This is the pressure tube of a 32 mm bore air cylinder, and it holds the two end caps apart. Take one end face as z = 0; the other is at z = 63 mm.

- **Caps:** at each end a 31.9 mm spigot enters 8 mm. It carries an O-ring in a groove 1 to 3 mm inside the end face.
- **Screws:** four M6 screws per end, on a 32.5 mm square, reach 14 mm in.
- **Piston:** polyurethane lip seals and a plastic band run in the 32 mm bore.
- **Switches:** magnetic switches must fit in along three sides. They need 6.5 mm of room behind a 5.3 mm mouth.

Pressure is 12 bar in use and 18 bar at proof, with short cushion peaks estimated at 35 bar. The air pulls the caps apart with 965 N at 12 bar. Stay within 50 mm square. We need 50,000 a year at low cost, for -20 to 80 °C.

The section is the same along the whole length, so I extrude it in 6063-T6. Screw channels and switch slots then come with the profile, and aluminium lets the magnet's field through.

The outside is 45 mm square. Each of three sides has two slots, 6.8 mm wide behind a 5.6 mm mouth, with 1.2 mm lips. They leave about 2 mm to the bore. Even at a 35 bar peak, hoop stress is 3.5 × 16 / 2 = 28 MPa.

The corner channels are extruded at 5 mm, the tapping size for M6, and threaded 17 mm deep to give the 14 mm screws room. The fourth side is hollowed to save metal, leaving a 2.4 mm wall.

After sawing and facing, the bore is machined, honed and anodised for the seals. A 1 mm lead-in at 30° at each end lets the O-rings and piston seals enter without being cut.

CAD program (CadQuery, mm):

```python
"""Barrel."""

from math import hypot, radians, tan
import cadquery as cq

BORE = 32
STROKE = 25
LENGTH = 94 + STROKE  # between the mounting faces of the two caps
SCREW_SQUARE = 32.5
MOUNT_D = 6
WIDTH = 45
CAP_L = 28
HOLLOW_W, WAIST_D, HOLLOW_R = 27.4, 36.8, 0.8
TOP = WIDTH / 2
BARREL_L, BARREL_R, BARREL_EDGE = LENGTH - 2 * CAP_L, 7, 0.25
SLOT_PITCH, SLOT_W, SLOT_MOUTH, SLOT_DEPTH, SLOT_LIP, SLOT_R = 13.6, 6.8, 5.6, 4.8, 1.2, 0.5  # for "slot 8" switches
VEE_FROM, VEE_TO, VEE_DEPTH, VEE_FLOOR = 10.7, 14.9, 2.6, 0.5  # the groove beside each lobe
CHANNEL_D, CHANNEL_THREAD, LEAD_IN, LEAD_ANGLE = 5, 17, 1, 30
CORNERS = [(x * SCREW_SQUARE / 2, y * SCREW_SQUARE / 2) for x in (-1, 1) for y in (-1, 1)]


def slope(degrees):
    return tan(radians(degrees))


def hollow():
    """The scallop between the two lower screw lobes."""
    waist = cq.Workplane("XY").circle(WAIST_D / 2).extrude(BARREL_L)
    return (
        cq.Workplane("XY")
        .polyline([(-HOLLOW_W / 2, -TOP), (HOLLOW_W / 2, -TOP), (0, HOLLOW_W / 2 - TOP)])
        .close()
        .extrude(BARREL_L)
        .cut(waist)
    )


def grooves():
    """The slots and vees of one face."""
    middle, floor, lip = SLOT_PITCH / 2, TOP - SLOT_DEPTH, TOP - SLOT_LIP
    foot = VEE_FROM + VEE_DEPTH
    slot = (
        cq.Workplane("XY")
        .polyline([
            (middle - SLOT_W / 2, floor),
            (middle + SLOT_W / 2, floor),
            (middle + SLOT_W / 2, lip),
            (middle + SLOT_MOUTH / 2, lip),
            (middle + SLOT_MOUTH / 2, TOP),
            (middle - SLOT_MOUTH / 2, TOP),
            (middle - SLOT_MOUTH / 2, lip),
            (middle - SLOT_W / 2, lip),
        ])
        .close()
        .extrude(BARREL_L)
    )
    vee = (
        cq.Workplane("XY")
        .polyline([(VEE_FROM, TOP), (foot, TOP - VEE_DEPTH), (foot + VEE_FLOOR, TOP - VEE_DEPTH), (VEE_TO, TOP)])
        .close()
        .extrude(BARREL_L)
    )
    half = slot.union(vee)
    return half.union(half.mirror("YZ"))


def is_corner(edge):
    c = edge.Center()
    return abs(min(abs(c.x), abs(c.y)) - TOP) < 0.001


def is_slot_floor(edge):
    c = edge.Center()
    return abs(max(abs(c.x), abs(c.y)) - (TOP - SLOT_DEPTH)) < 0.001


def is_waist(edge):
    c = edge.Center()
    return c.y < 0 and abs(hypot(c.x, c.y) - WAIST_D / 2) < 0.001


def is_sharp(edge):
    return not (is_corner(edge) or is_slot_floor(edge) or is_waist(edge))


barrel = cq.Workplane("XY").box(WIDTH, WIDTH, BARREL_L, centered=(True, True, False))
for angle in (-90, 0, 90):  # slots on three faces
    barrel = barrel.cut(grooves().rotate((0, 0, 0), (0, 0, 1), angle))
barrel = barrel.cut(hollow())  # underside

barrel = barrel.edges("|Z").filter(is_sharp).fillet(BARREL_EDGE)
barrel = barrel.edges("|Z").filter(is_waist).fillet(HOLLOW_R)
barrel = barrel.edges("|Z").filter(is_slot_floor).fillet(SLOT_R)
barrel = barrel.edges("|Z").filter(is_corner).fillet(BARREL_R)

mouth = BORE + 2 * LEAD_IN * slope(LEAD_ANGLE)
bore = (
    cq.Workplane("XZ")
    .polyline([
        (0, 0),
        (mouth / 2, 0),
        (BORE / 2, LEAD_IN),
        (BORE / 2, BARREL_L - LEAD_IN),
        (mouth / 2, BARREL_L),
        (0, BARREL_L),
    ])
    .close()
    .revolve(360, (0, 0), (0, 1))
)
channels = cq.Workplane("XY").pushPoints(CORNERS).circle(CHANNEL_D / 2).extrude(BARREL_L)
threads = cq.Workplane("XY").pushPoints(CORNERS).circle(MOUNT_D / 2).extrude(CHANNEL_THREAD)

result = (
    barrel.cut(bore)
    .cut(channels)
    .cut(threads)
    .cut(threads.translate((0, 0, BARREL_L - CHANNEL_THREAD)))
)
```
